At the very top of a felling head, this part catches tall stems up to 500 mm thick and guides them toward the middle. With x measured back from the frame's front face and y from the horn's centreline, it rests on the horn's two 15 mm side plates, whose outer faces are at y ±67 from x 54 to 274, on its 12 mm front plate, 594 mm wide at x 42, and on two 12 mm skirts that run from (354, ±104) to (−333, ±622). A leaning bunch may put 12.5 kN on one tip; the part must not reach ahead of the saw, 576 mm in front of the datum, and 150 are made a year.

The load lies in the plane of the part, so a flat plate, loaded on its edge, is the natural answer: 25 mm S355, cut in one piece.

The mouth is a V. Its tips stand about 1,180 mm apart and it narrows to about 220 mm, so a stem that enters off centre slides inward. The tips end 490 mm ahead of the datum, behind the saw's front.

Each prong has a waist of about 125 mm, some 260 mm from its tip. There 12.5 kN gives 3.3 kNm, and 3.3 × 10⁶ / (25 × 125² / 6) is about 50 MPa. The 25 mm hole there lies near the middle of the width, where it costs little strength.

Six slots of 70 × 32 mm lie over the side plates and skirts, for welding from above, so that the joint needn't depend on edge welds alone. They are wider than the edges under them, so they can't be filled as plugs. Over each skirt the slot's outer wall stands on the 12 mm edge, 8 mm from its inner face, and a 6 mm fillet fits there. Over the side plates, centred slots would miss the 15 mm edge with both long walls, by 8.5 mm on either side. So these two lie 16 mm further in, at y ±43.7: their outer walls stand over the middle of the edge, 7.5 mm from its inner face, and take the same fillet. The outer corners are well rounded, so branches slide off.

The model, in CadQuery:

```python
"""Fork. Welded through its slots to the horn's sides and to the skirts."""

import math
import cadquery as cq


def polar(radius, angle, centre=(0, 0)):
    return (centre[0] + radius * math.cos(math.radians(angle)), centre[1] + radius * math.sin(math.radians(angle)))


height = 3068
wall_t = 15
cheek_t = 25
horn_lean_z = 2305
horn_half = 163
horn_lean = 7.4
horn_top_z, horn_front_top_x, horn_back_x = height - cheek_t, 42, (473, 274)
skirt_from, skirt_to = (354, 104), (-333, 622)
fork_edge = [(-15, 110, 60), (-270, 450, 80), (-490, 590, 15), (-480, 645, 25), (-325, 650, 120), (215, 245, 120), (305, 105, 40)]
fork_hole, fork_hole_d, fork_slot, skirt_slot_runs = (-270, 512), 25, (70, 32), (300, 640)


def both_sides(half):
    """An outline from its half at positive y."""
    return [*half, *[(c[0], -c[1], *c[2:]) for c in reversed(half)]]


def heading(start, end):
    return math.degrees(math.atan2(end[1] - start[1], end[0] - start[0]))


horn_top_half = horn_half - (horn_top_z - horn_lean_z) * math.tan(math.radians(horn_lean))

way = heading(skirt_from, skirt_to)
inward = polar(fork_slot[1] / 4, way + 90, skirt_from)
slots = [(*polar(run, way, inward), way) for run in skirt_slot_runs] + [((horn_front_top_x + horn_back_x[1]) / 2, horn_top_half - wall_t / 2 - fork_slot[1] / 2, 0)]  # each slot's outer wall stands on the edge under it, for a fillet

corners = both_sides(fork_edge)
piece = cq.Workplane("XY").polyline([(x, y) for x, y, r in corners]).close().extrude(cheek_t)
for x, y, r in corners:
    piece = piece.edges(cq.selectors.NearestToPointSelector((x, y, cheek_t / 2))).fillet(r)

piece = piece.faces(">Z").workplane(origin=(0, 0, 0)).pushPoints(both_sides([fork_hole])).hole(fork_hole_d)

slot = cq.Workplane("XY").box(*fork_slot, 4 * cheek_t).edges("|Z").fillet(min(fork_slot) / 2 - 0.5)
for x, y, angle in slots:
    for side in (1, -1):
        piece = piece.cut(slot.rotate((0, 0, 0), (0, 0, 1), side * angle).translate((x, side * y, 0)))

result = piece
```
